The lower end of an upright pump motor carries the main bearing and joins the motor to the pump's column.

Datum: the joint with the column, heights upward.
- Column: 110 mm recess, 4 mm deep. Four M8 screws from below, on the diagonals of a 130 mm circle, reach 13 mm in.
- Motor housing: seats at +39 with a 148.95 mm spigot, 4 mm long. Four M5 tie bolts on the diagonals, 79 mm from the axis, reach 12 mm in.
- Bearing 6206 (62 x 16 mm), underside at +11, held both ways. It carries 570 N sideways and 560 N downward.
- Shaft seal 30 x 47 x 7 mm below the bearing.
- Coil ends begin at +48.
- IP55 above a coolant tank. Condensate inside the motor collects here and must be let out at service.
- 3,000 a year.

This part sets the shaft's position, so the bearing seat decides the material. Grey iron expands nearly like the bearing. An aluminium seat 60 K warmer would open by about 62 x 0.00001 x 60 = 0.04 mm and let the outer ring creep. The shape is sand cast; seats, spigot and faces are then turned.

The 62 mm seat ends on a shoulder at +11 with a 42 mm hole, which touches only the outer ring. The 560 N presses down on this iron, and a circlip in a groove above the bearing holds it the other way. Below the shoulder a 47 mm bore takes the seal.

A spigot of 109.95 x 3.5 mm centres the column, and a 149 mm socket, 5 mm deep, centres the housing.

The floor is 6 mm thick outside the spigot. Bosses that end at +26 give the M8 threads 16 mm of depth and keep them blind, so no water enters there. Lugs on the rim hold the M5 threads.

A 5 mm drain hole runs out through the rim, its lower edge level with the floor. A spot face outside seats its screw.

The part in CadQuery (millimetres):

```python
"""Flange shield."""

import math
import cadquery as cq

MOTOR_Z = 17
CORE_Z = 132
HOUSING_L = 152
FRONT_Z = CORE_Z - HOUSING_L / 2
DIAGONAL = 45  # bolts and lugs lie on the diagonals
PLAY = 0.05  # off each spigot
TAP_DRILL, TAP_ROOM = {4: 3.3, 5: 4.2, 6: 5, 8: 6.8}, 2.5
FLANGE_TAP = (8, 16)
TIE_TAP = (5, 17)
FLANGE_D, FLANGE_PCD, FLANGE_SPIGOT, FLANGE_SPIGOT_H = 160, 130, 110, 3.5  # IEC 60072 flange FT130 (B14)
BEARING_D = 62
BEARING_W = 16
SEAL_D = 47
SEAL_DEPTH = 8.5
SEAL_SHOULDER = 2.5
LEAD_IN = math.tan(math.radians(20))
SEAL_LEAD = 1.2
LOWER_BEARING_Z = 28
BORE_SLOT = 2.15
BORE_GROOVE = 65
TIE_R = 79
REGISTER_D = 149
REGISTER_H = 4
RIM_T, RIM_STEP, SHIELD_LUG_W, SHIELD_LUG_R = 11, 1.5, 17, 86
SHIELD_H, SHIELD_BORE, SHIELD_WALL, FRONT_HUB_R, FRONT_HUB_H = FRONT_Z - MOTOR_Z, 146, 6, 38, 34
FLANGE_BOSS_H = FLANGE_TAP[1] + 10
FRONT_SEAT_Z = LOWER_BEARING_Z - MOTOR_Z
DRAIN_D = 5
DRAIN_L = 10
DRAIN_SEAT = (0, 0.5 - FLANGE_D / 2, SHIELD_WALL + DRAIN_D / 2)
SPOT_D = 12.7


def four(feature, start=DIAGONAL):
    """Four copies of a feature around the axis."""
    copies = [feature.rotate((0, 0, 0), (0, 0, 1), start + 90 * i).val() for i in range(4)]
    return cq.Workplane(obj=cq.Compound.makeCompound(copies))


def turned(*points):
    """A body of revolution through (r, z)."""
    return cq.Workplane("XZ").polyline(points).close().revolve(360, (0, 0, 0), (0, 1, 0))


def ring(outer, bore, height, z=0):
    return cq.Workplane("XY", origin=(0, 0, z)).circle(outer / 2).circle(bore / 2).extrude(height)


def tapped(d, depth):
    """A blind tapped hole below z = 0, drilled a little deeper than its thread."""
    r, floor = TAP_DRILL[d] / 2, -depth - TAP_ROOM
    return turned((0, 0), (d / 2, 0), (d / 2, -depth), (r, -depth), (r, floor), (0, floor - 0.6 * r))


def seal_seat(d):
    """A seal's bore below z = 0, with its lead-in and its shoulder."""
    r, passage = d / 2, d / 2 - SEAL_SHOULDER
    return turned((0, 0), (r + SEAL_LEAD * LEAD_IN, 0), (r, -SEAL_LEAD), (r, -SEAL_DEPTH), (passage, -SEAL_DEPTH), (passage, -2 * SEAL_DEPTH), (0, -2 * SEAL_DEPTH))


def flange_shield_body():
    r, top, spigot, inside = FLANGE_D / 2 + RIM_STEP, SHIELD_H, (FLANGE_SPIGOT - PLAY) / 2, SHIELD_BORE / 2
    body = turned(
        (0, -FLANGE_SPIGOT_H), (spigot, -FLANGE_SPIGOT_H), (spigot, 0), (r, 0), (r + 0.8, top), (inside, top),
        (inside - 1, SHIELD_WALL), (FRONT_HUB_R + 1, SHIELD_WALL), (FRONT_HUB_R, FRONT_HUB_H), (0, FRONT_HUB_H),
    )
    # both corners of the floor
    body = body.edges().filter(lambda e: abs(e.Center().z - SHIELD_WALL) < 0.01).fillet(3)

    # lugs for the tie bolts
    lug = (
        cq.Workplane("YX", origin=(SHIELD_LUG_R - 5, 0, top))
        .sketch().rect(SHIELD_LUG_W, 10).vertices().fillet(2).finalize()
        .extrude(top - RIM_T, taper=1.2)
    )
    # bosses for the flange screws
    boss = (
        cq.Workplane("XY", origin=(FLANGE_PCD / 2 + 2, 0, 0))
        .sketch().rect(22, 28).vertices().fillet(4).finalize()
        .extrude(FLANGE_BOSS_H, taper=2)
    )
    # notches under the lugs
    notch = (
        cq.Workplane("YX", origin=(inside + 10.5, 0, RIM_T))
        .sketch().rect(SHIELD_LUG_W, 20).vertices().fillet(2).finalize()
        .extrude(RIM_T, taper=-2)
    )
    return body.union(four(lug)).union(four(boss)).cut(four(notch))


shield = flange_shield_body().cut(ring(2 * SHIELD_LUG_R, FLANGE_D, RIM_T))

mouth = cq.Workplane("XY", origin=(0, 0, SHIELD_H))
shield = shield.cut(mouth.circle(REGISTER_D / 2).extrude(-(REGISTER_H + 1)))
shield = shield.cut(mouth.circle(BEARING_D / 2).extrude(-(SHIELD_H - FRONT_SEAT_Z)))

shield = shield.cut(seal_seat(SEAL_D).rotate((0, 0, 0), (1, 0, 0), 180).translate((0, 0, -FLANGE_SPIGOT_H)))

drain = cq.Workplane("XZ", origin=DRAIN_SEAT)
shield = shield.cut(drain.circle(DRAIN_D / 2).extrude(-DRAIN_L))
shield = shield.cut(drain.circle(SPOT_D / 2).extrude(2 * RIM_STEP))

shield = shield.cut(ring(BORE_GROOVE, SEAL_D, BORE_SLOT, FRONT_SEAT_Z + BEARING_W))

flange_tap = tapped(*FLANGE_TAP).rotate((0, 0, 0), (1, 0, 0), 180).translate((FLANGE_PCD / 2, 0, 0))
tie_tap = tapped(*TIE_TAP).translate((TIE_R, 0, SHIELD_H))
shield = shield.cut(four(flange_tap)).cut(four(tie_tap))

result = shield
```
